Customers who call support are asked for a phone photo of the rating label, so this one has to be easy to read and has to stay on.

It goes on the side of a painted aluminium motor housing. That side is 85 mm long and 38 mm high, including edges rounded to 0.8 mm. It isn't flat: it is crowned to a 200 mm radius across its height and straight along its length. Take the crown line as datum.

The surface can reach about 80 °C and sees oily splashes and wiping. Motors stand side by side with 7 mm between them, so nothing may stick out noticeably. Plan for 40,000 a year.

Self-adhesive polyester film (PET) stands 80 °C, oil and wiping, where paper would not. It is die-cut from the roll, which gives any outline in one stroke.

The label is 43 mm long and 27.5 mm high. On the 38 mm side that leaves about 5 mm above and below, so its edges stay clear of the rounded edges, where film starts to lift. The corners are rounded to 1.5 mm, since square ones peel first.

At 0.1 mm thick it takes hardly any of the gap to the next motor. It also bends easily to the crown, which drops only 13.75² / 400 = 0.47 mm from the middle to the label's edge. The film curves one way only, so it lies down without creases.

In a row of motors the next one covers the label on the housing, and no phone can photograph it through a 7 mm gap. So each motor gets two labels, 80,000 a year, printed alike and cut with the same die. One goes on the housing. The other stays flat on its backing paper and is packed with the motor, for the customer to stick in plain view on the machine or beside the drive. The program draws the label as it lies on the housing.

CAD program (OpenSCAD, mm):

```openscad
// Label. Origin on the crown of the housing's side; it faces +z and is long in y.
//
// Two a motor, printed alike: this one, and one packed loose, flat on its backing paper.

$fn = 96;

SIDE_R = 200;
LABEL_L = 43;
LABEL_H = 27.5;
LABEL_T = 0.1;
CORNER_R = 1.5;
SIDE_FN = 1440;  // keeps the facets' sag well below LABEL_T

module outline() {
    offset(r = CORNER_R)
        square([LABEL_H - 2 * CORNER_R, LABEL_L - 2 * CORNER_R], center = true);
}

module side_skin() {
    rotate([90, 0, 0])
        linear_extrude(height = 2 * LABEL_L, center = true)
            translate([0, -SIDE_R])
                difference() {
                    circle(r = SIDE_R + LABEL_T, $fn = SIDE_FN);
                    circle(r = SIDE_R, $fn = SIDE_FN);
                }
}

intersection() {
    translate([0, 0, -1])
        linear_extrude(height = 2)
            outline();
    side_skin();
}
```
